- Cools one upright TO-220 transistor on a hobby robot's open circuit board. Beginners touch it.
- Datum: board surface below the middle of the transistor's tab; heights in mm.
- Transistor: tab 10 wide, from 3.7 to 19.3 high, with a hole for an M3 screw at 16.5. The tab's back lies against the sink.
- Heat: 0.6 W at worst, in still air at 25 °C. No surface may pass 50 °C. The bare transistor would reach about 61 °C.
- The tab is live, and neighbouring tabs can be at other voltages. Transistors stand 20.3 apart in a row, and the next row is 18 away.
- A plate lies 33.9 above the board.
- Twelve a year.

On one shared bar, tabs at different voltages would need insulating, so each transistor gets its own sink. A U folded from 1 mm aluminium 5052-H32 does it: the blank is laser-cut, bent twice and anodised black, with no tool to pay for.

The U is 17 mm wide, 9 mm deep and 21 mm high. That leaves 3.3 mm to the next sink in the row and covers the tab's full height. It has roughly 1,350 mm² of surface. Less the 150 that the joint hides on each of the two parts, it adds about 1,050 to a transistor that has about 500, which should at least halve the 36 K rise. This has to be measured.

Three 1.6 mm slots divide each wing into four fins and let air through. They begin 6 mm from the centre, so the 10 mm tab still lies on unbroken metal. The inside bend radius is 1 mm, equal to the thickness, which this temper takes without cracking. The screw hole is 3.4 mm.

The model, in OpenSCAD:

```openscad
// Heat sink. It stands on the board at z = 0, with its back on y = 0 and its wings toward +y; the tab's back lies on y = 1.

$fn = 96;

M3_HOLE = 3.4;

SINK_W = 17;
SINK_DEPTH = 9;
SINK_H = 21;
SINK_T = 1;
SINK_BEND_R = 1;

SINK_SLOTS = 3;
SINK_SLOT_W = 1.6;
SINK_SLOT_PITCH = 5.6;
SINK_SLOT_X = 6;

SINK_HOLE_Z = 16.5;

eps = 0.01;

function row(count, pitch) = [for (k = [0 : count - 1]) (k - (count - 1) / 2) * pitch];

// A rectangle on y = 0, centred on x, with its two lower corners rounded.
module round_bottomed(w, depth, r) {
    hull() {
        for (side = [-1, 1])
            translate([side * (w / 2 - r), r])
                circle(r);
        translate([-w / 2, r])
            square([w, depth - r]);
    }
}

// The bends are round outside and square inside.
module section() {
    difference() {
        round_bottomed(SINK_W, SINK_DEPTH, SINK_BEND_R + SINK_T);
        translate([-SINK_W / 2 + SINK_T, SINK_T])
            square([SINK_W - 2 * SINK_T, SINK_DEPTH]);
    }
}

module sink() {
    difference() {
        linear_extrude(SINK_H)
            section();

        for (side = [-1, 1], z = row(SINK_SLOTS, SINK_SLOT_PITCH))
            translate([side * (SINK_SLOT_X + SINK_W / 2), 0, SINK_H / 2 + z])
                cube([SINK_W, 3 * SINK_DEPTH, SINK_SLOT_W], center = true);

        translate([0, -eps, SINK_HOLE_Z])
            rotate([-90, 0, 0])
                cylinder(h = SINK_T + 2 * eps, d = M3_HOLE);
    }
}

sink();
```
